At the first station of a progressive die, copper strip (2.5 mm, 220 MPa in shear) is pierced and notched over a replaceable block. Positions: (x,y) in mm from the die's centre.

- Pocket in the die plate: x -7.5..31.5, y 103..134.5, 25 deep, on a hard plate with M4 threads at (-11.5,120) and (35.5,126). Round-ended bays 10.5 wide reach out to both; the corners where they meet the pocket are rounded to 0.5 mm radius.
- Punches: 7.5 mm at (24,125) and 2.75 mm at (14.75,128.25), for holes to be tapped, with straight walls. Notch punch: (-4,113.75) (13.5,113.75) (13.5,119.5) (2,119.5) (2,130.5) (-4,130.5).
- A 7.48 mm pilot enters at (24,108.25).
- A strip stop stands in the block: (-5,109) (1.5,109) (1.5,113.73) (-3.5,113.73). Its heel, x -4..0.5, y 107..109, 5 high at the foot, must be held down.
- 45 kN, 50 strokes a minute. Slugs drop through.
- Strip slides over the top, so nothing may stand proud.
- Edges are reground. 12 a year.

Three cutting edges, a pilot hole and the seat of the strip stop share this block. It is D2 for wear: milled, hardened, ground, then spark-eroded and wire-cut, so hardening cannot shift the openings.

The two holes to be tapped have 0.10 mm of clearance a side (7.7 and 2.95 mm) for straighter walls. The notch has 0.15 mm, 6% of the strip. The openings keep their size for 5 mm below the top, so regrinding does not widen them. Below that they are about 0.5 mm wider a side, and at most two slugs stay in the land. The notch's wider part is 20 mm deep with 0.5 mm corners, too tight for a cutter and out of the wire's reach, so it is spark-eroded from below.

The sides are 0.03 mm under the pocket's size and locate the block. Two ears carry the M4 screws and stand 0.25 mm clear of their bays, so they do not locate it as well. The ears lie 5 mm below the top. 2.5 mm would sink a 2.2 mm button head only while the block is new: after 0.3 mm of regrinding the heads would stand proud. The 5 mm allow 2.8 mm of regrinding, which still leaves 2.2 mm of land.

The stop's seat is cut right through with 0.015 mm a side. A 5 mm high recess under the block takes its heel and keeps it from rising.

CAD program (OpenSCAD, mm):

```openscad
// Pierce insert.

$fn = 96;
eps = 0.01;

function rect(x0, x1, y0, y1) = [[x0, y0], [x1, y0], [x1, y1], [x0, y1]];

function station(number, offset = [0, 0]) =
    [PILOT_X + offset[0], FIRST_Y - number * FEED + offset[1]];

CLEARANCE = 4.5;  // M4
SLIP = 0.03;
CUT_GAP = 0.15;
CORE_GAP = 0.1;  // the holes to be tapped are cut closer, so that they come out nearly straight
FEED = 16.75;
FIRST_Y = 125;
PILOT_X = 24;
SMALL = [-9.25, 3.25];  // the small pierced hole, from the large one
LARGE_D = 7.5;
SMALL_D = 2.75;
DIE_T = 25;
HEAD_H = 5;
DATUM_PLAY = 0.02;

NOTCH_Y = 113.75;  // the notch punch trims one feed off the strip's edge; the shoulder that it leaves is fed against the pitch stop
NOTCH = [[-4, NOTCH_Y], [13.5, NOTCH_Y], [13.5, 119.5], [2, 119.5],
         [2, NOTCH_Y + FEED], [-4, NOTCH_Y + FEED]];
PITCH_STOP = [[-5, 109], [1.5, 109], [1.5, NOTCH_Y - DATUM_PLAY], [-3.5, NOTCH_Y - DATUM_PLAY]];  // dovetailed in the insert
PITCH_STOP_HEEL = rect(-4, 0.5, 107, 109);

LAND = 5;
RELIEF = 0.5;
LEDGE = 5;  // sinks the 2.2 mm screw heads, with 2.8 mm to spare for regrinding
LEDGE_D = 10.5;
EAR_ROOM = 0.25;  // the ears stand clear of the die plate, so that only an insert's sides locate it
CORNER_R = 0.5;
PILOT_HOLE_D = LARGE_D + 2 * CUT_GAP;

X0 = -7.5;
X1 = 31.5;
INSERT = rect(X0, X1, 103, 134.5);
SCREWS = [[-11.5, 120], [35.5, 126]];
HOLES = [[station(0), LARGE_D + 2 * CORE_GAP],
         [station(1), PILOT_HOLE_D],
         [station(0, SMALL), SMALL_D + 2 * CORE_GAP]];

// A polygon, grown all round, with its corners rounded.
module outline(points, radius = 0, grow = 0) {
    if (radius > 0)
        offset(r = -radius) offset(delta = radius)
            offset(r = radius) offset(delta = -radius)
                offset(delta = grow) polygon(points);
    else
        offset(delta = grow) polygon(points);
}

module cut(z0, z1) {
    translate([0, 0, z0]) linear_extrude(z1 - z0) children();
}

module hole(at, d, z0, z1) {
    translate([at[0], at[1], z0]) cylinder(d = d, h = z1 - z0);
}

// An ear under a screw, filleted into the side of the insert.
module ear(at) {
    left = at[0] < X0;
    reach = left ? X0 + SLIP / 2 - at[0] : at[0] - X1 + SLIP / 2;
    r = LEDGE_D / 2 - EAR_ROOM;
    translate(at) rotate(left ? 0 : 180) {
        circle(r);
        translate([0, -r]) square([reach + 1, 2 * r]);
        difference() {
            translate([reach - CORNER_R, -r - CORNER_R])
                square([CORNER_R + 1, 2 * (r + CORNER_R)]);
            for (side = [-1, 1])
                translate([reach - CORNER_R, side * (r + CORNER_R)]) circle(CORNER_R);
        }
    }
}

difference() {
    union() {
        linear_extrude(DIE_T) outline(INSERT, CORNER_R, -SLIP / 2);
        for (at = SCREWS)
            linear_extrude(DIE_T - LEDGE) ear(at);
    }

    for (at = SCREWS) {
        hole(at, LEDGE_D, DIE_T - LEDGE, DIE_T + eps);
        hole(at, CLEARANCE, -eps, DIE_T + eps);
    }

    cut(-eps, DIE_T + eps) outline(NOTCH, grow = CUT_GAP);
    cut(-eps, DIE_T - LAND) outline(NOTCH, CORNER_R, CUT_GAP + RELIEF);

    for (h = HOLES) {
        hole(h[0], h[1], -eps, DIE_T + eps);
        hole(h[0], round((h[1] + 2 * RELIEF) * 10) / 10, -eps, DIE_T - LAND);
    }

    cut(-eps, DIE_T + eps) outline(PITCH_STOP, grow = SLIP / 2);
    cut(-eps, HEAD_H) outline(PITCH_STOP_HEEL, RELIEF, RELIEF);
}
```
